An oil pump inside a vacuum pump's sump needs a front cover, which also forms one wall of the pumping chamber. Positions, seen from the front, are (x, height) from the shaft line, in mm.

- Pump body: flat ground face, 58 wide, heights −69 to 27, corners rounded at 8. Bore Ø23, with open oil channels beside and below it.
- Screws: four M5, at (±21, 19) and (±21, −60).
- Suction: a strainer, Ø17.8 × 1, lies in the body at (12, −47). The cover must hold it in and let the oil through.
- Pressure: 3.2 bar on about 700 mm². The cover may bow by 0.03 mm at most, or the pump leaks past its blade.
- A laminate blade rubs lightly on it, in oil at 75 °C; the steel shaft's end runs about 0.1 mm clear.
- One for each of 3,000 pumps a year.

The face and the stiffness matter here; the outline only follows the body. So the cover is laser cut from S235 sheet, tumbled, and ground on the side that seals.

The pressure pushes with 700 × 0.32 = 224 N. Taken as a beam 58 mm wide, evenly loaded between screws 79 mm apart, a 3.9 mm plate bows about 0.024 mm. A 3 mm plate would bow about 0.05 mm and miss the limit.

The screw holes are 5.5 mm. The suction hole is 14 mm, so it overlaps the 17.8 mm strainer by 1.9 mm all round and keeps it in its recess. There are no bends, threads or dowel holes, because the cover's position across the face does not affect the pump's gaps.

The model, in build123d:

```python
"""Oil pump cover."""

from build123d import *

CUT, SIDES = Mode.SUBTRACT, (-1, 1)
PUMP_COVER_T = 3.9
PUMP_W = 58
PUMP_TOP = 27
PUMP_LOW = -69
PUMP_SCREWS = [(s * 21, v) for v in (19, -60) for s in SIDES]
PICKUP = (12, -47)


def slab(width, low, high, radius, mode=Mode.ADD):
    """A rounded rectangle on the centre line."""
    with Locations((0, (low + high) / 2)):
        RectangleRounded(width, high - low, radius, mode=mode)


with BuildPart() as cover:
    with BuildSketch():
        slab(PUMP_W, PUMP_LOW, PUMP_TOP, 8)
        with Locations(PUMP_SCREWS):
            Circle(2.75, mode=CUT)
        with Locations(PICKUP):
            Circle(7, mode=CUT)
    extrude(amount=PUMP_COVER_T)

result = cover.part
```
